To fold a drone's arm, the user draws back a spring latch with one finger, and this knob is what the finger pulls. The latch is a 5.97 mm rod with a 3 mm cross hole, sliding 5.5 mm in a 6 mm bore against up to 10 N of spring; measured from its axis, the block's flat side lies 13 mm away and has a slot 3.2 mm wide through which the knob reaches in. It must keep the latch from falling out, must not rub in the bore beyond the latch, and should show at a glance whether the latch is home. Four per aircraft makes 2,400 a year.

A plain headed pin does all of this. Its shank is 3.02 mm, a press fit in the 3 mm cross hole, and still has 0.09 mm to each side of the slot. Once it is pressed in, neither the latch nor the knob can come out.

The shank is 15.4 mm long: 13 to the block's side, 0.4 of gap under the head, and 2 past the latch's axis. There it ends about 1 mm inside the latch, clear of the bore. A chamfered tip starts the press fit.

The head is 8 mm wide and 3 high, enough for a fingertip, and its place along the slot shows the latch's state.

With 10 N at the head, 11.9 mm from the latch's surface, the shank bends at about 45 MPa. 7075 is ample for that, and the shape is turned from bar.

The part in CadQuery (millimetres):

```python
"""Latch knob. Pressed into the latch through the slot, so that both are captive; z from under its head."""

import cadquery as cq

PIN_FIT = 0.02                      # the shank is so much thicker than the latch's cross hole, to grip
JOINT_W = 26
KNOB_PIN_D = 3
KNOB_D = 8
KNOB_H = 3
KNOB_GAP = 0.4


def turned(half_section):
    """A solid of revolution about z from (radius, z)."""
    return cq.Workplane("XZ").polyline(half_section).close().revolve(360, (0, 0), (0, 1))


KNOB_L = JOINT_W / 2 + KNOB_GAP + 2


def knob_profile():
    pin, neck, head = (KNOB_PIN_D + PIN_FIT) / 2, KNOB_PIN_D / 2, KNOB_D / 2
    return [(neck - 0.3, KNOB_L), (pin, KNOB_L - 0.5), (pin, 0), (head, 0), (head, 0.5 - KNOB_H), (head - 0.5, -KNOB_H)]


result = turned([(0, KNOB_L), *knob_profile(), (0, -KNOB_H)])
```
